In a wave soldering machine, a smooth wave rises from a slot and most of it must fall back against the boards' travel. Design the sheet that forms this upstream side of the nozzle. Heights are from the pot's rim and distances from the slot's centre line. The nozzle slips over a riser 70 mm wide and 370 long, whose top is at +25. Boards pass overhead; 30 mm upstream their underside is at +69, and the solder's lip should lie 6 to 10 mm beneath. End plates close both ends. Another nozzle begins 112 mm upstream. While both waves run, the bath can sink to -65. The solder reaches 300 °C and dissolves stainless steel. One per machine, 120 a year.

The sheet guides solder up, over and down, so one folded strip of 2 mm titanium grade 2 does all three. It is 370.8 mm long, which leaves 0.4 mm of play at each end of the riser.

A straight skirt from +7 to +29 slides over the riser, 0.4 mm clear. Above it the sheet leans inward, from 35.4 to about 24 mm off the centre line, and so narrows the stream. The sharp fold at the top has a 5 mm inner radius, as titanium this thick needs. Rounded like this, the lip stands at +60.4, 8.5 mm under the board.

From there the back slopes gently down to a brow of 20 mm inner radius, so that the falling solder can follow the surface. The brow is rolled last, after the folds.

The tail ends 72 mm upstream at -25. This leaves 40 mm to the next nozzle, but with the bath at its lowest the solder drops the last 40 mm freely, which makes dross.

The part in CadQuery (millimetres):

```python
"""Wave apron. Most of the main wave falls over it, against the boards' travel."""

import cadquery as cq

SHEET = 2
TITANIUM_BEND = 2.5  # inner radius over thickness of folded sheet, ASTM B265 grade 2
RISER = (70, 370)
RISER_TOP = 25
MAIN_TOP = 62


def beside(path, gap):
    """The path moved to its left."""
    points = [cq.Vector(*p[:2]) for p in path]
    ways = [(b - a).normalized() for a, b in zip(points, points[1:])]
    normals = [cq.Vector(-w.y, w.x) for w in ways]
    moved = []
    for p, m, n in zip(points, normals[:1] + normals, normals + normals[-1:]):
        q = p + (m + n) * (gap / (1 + m.dot(n)))
        moved.append((q.x, q.y))
    return moved


def bent(path, t, length):
    """A folded sheet to the left of the path, half of its length to each side of the XZ plane.

    The inner radius is a corner's third number, or the one that titanium needs.
    """
    near, far = [p[:2] for p in path], beside(path, t)
    sheet = (
        cq.Workplane("XZ")
        .workplane(offset=-length / 2)
        .polyline(near + far[::-1])
        .close()
        .extrude(length)
    )
    for k in range(1, len(path) - 1):
        a, b, c = path[k - 1 : k + 2]
        r = b[2] if len(b) == 3 else TITANIUM_BEND * t
        left = (b[0] - a[0]) * (c[1] - b[1]) > (b[1] - a[1]) * (c[0] - b[0])
        for (x, z), radius in ((near[k], r + t * left), (far[k], r + t * (not left))):
            sheet = sheet.edges(cq.selectors.NearestToPointSelector((x, 0, z))).fillet(radius)
    return sheet


NOZZLE_PLAY = 0.4
NOZZLE = tuple(side + 2 * NOZZLE_PLAY for side in RISER)  # inside of a head
SKIRT = 7  # lower edge of the nozzle heads

x = -NOZZLE[0] / 2
result = bent(
    [(x, SKIRT), (x, RISER_TOP + 5), (-18, MAIN_TOP), (-58, MAIN_TOP - 5, 20), (-72, -25)],
    SHEET,
    NOZZLE[1],
)
```
